Inside a gimbal's cage, the camera's accessory shoe has to be tied to a fixed bar above it. The shoe is to ISO 518. The bar's underside is 7 mm above the shoe's top, it is 12 mm wide, and an M3 screw comes down through it with 5 mm of thread to spare.

With the shortest lens, that screw is right over the middle of the shoe. With longer ones the operator slides the camera back by up to 24 mm, and the bar stays where it is. The camera's housing runs on level with the shoe's top for 12 mm ahead of the shoe's middle, and must not be scratched. A landing can put 31 N on the joint. One per gimbal, so 1,000 a year.

The screw must find a thread at any camera position, so the adapter reaches forward from the shoe. I mill it from 6061-T6 bar in one piece.

The foot is 18.6 mm wide, 18 long and 2 thick, to suit the ISO 518 slot. A neck 12 mm wide rises through the slot's opening to the bar, 7 mm above the shoe. From there an arm runs forward to 29 mm from the foot's centre.

It has five M3 threads at 0, 6, 12, 18 and 24 mm, so the adapter follows the camera back in steps of 6. Between two steps, the operator draws the foot back in the shoe by less than 6 mm, until the next thread meets the screw. More than 18 - 6 = 12 mm of the foot then stays in the slot. Fixed threads hold better than a slot under the 31 N.

Ahead of the foot the arm is relieved from below and passes 0.5 mm over the camera's housing. It is still 6.5 mm thick there, more than the 5 mm of thread that the screw needs.

The model, in CadQuery:

```python
"""Shoe adapter. y points forward from the shoe's middle; the shoe's top is at z = 62 (SHOE_Z), the bar's underside at z = 69 (POST_TOP)."""

import cadquery as cq

POST_TOP = 69
SHOE_Z = 62
SHOE_STEPS = (0, 6, 12, 18, 24)

foot = (
    cq.Workplane("XY", origin=(0, 0, SHOE_Z - 3.55))
    .rect(18.6, 18)
    .extrude(2)  # ISO 518
    .edges("|Z")
    .fillet(1)
)

bar = (
    cq.Workplane("XY", origin=(0, -9, SHOE_Z - 1.55))
    .box(12, SHOE_STEPS[-1] + 5 + 9, POST_TOP - SHOE_Z + 1.55, centered=(True, False, False))
    .edges("|Z")
    .fillet(2)
)

relief = cq.Workplane("XY", origin=(0, 9, SHOE_Z - 1.55)).box(
    14, SHOE_STEPS[-1] + 6 - 9, 0.5 + 1.55, centered=(True, False, False)
)

holes = (
    cq.Workplane("XY", origin=(0, 0, SHOE_Z - 3.55))
    .pushPoints([(0, y) for y in SHOE_STEPS])
    .circle(3 / 2)
    .extrude(POST_TOP - SHOE_Z + 3.55)
)

result = foot.union(bar).cut(relief).cut(holes)
```
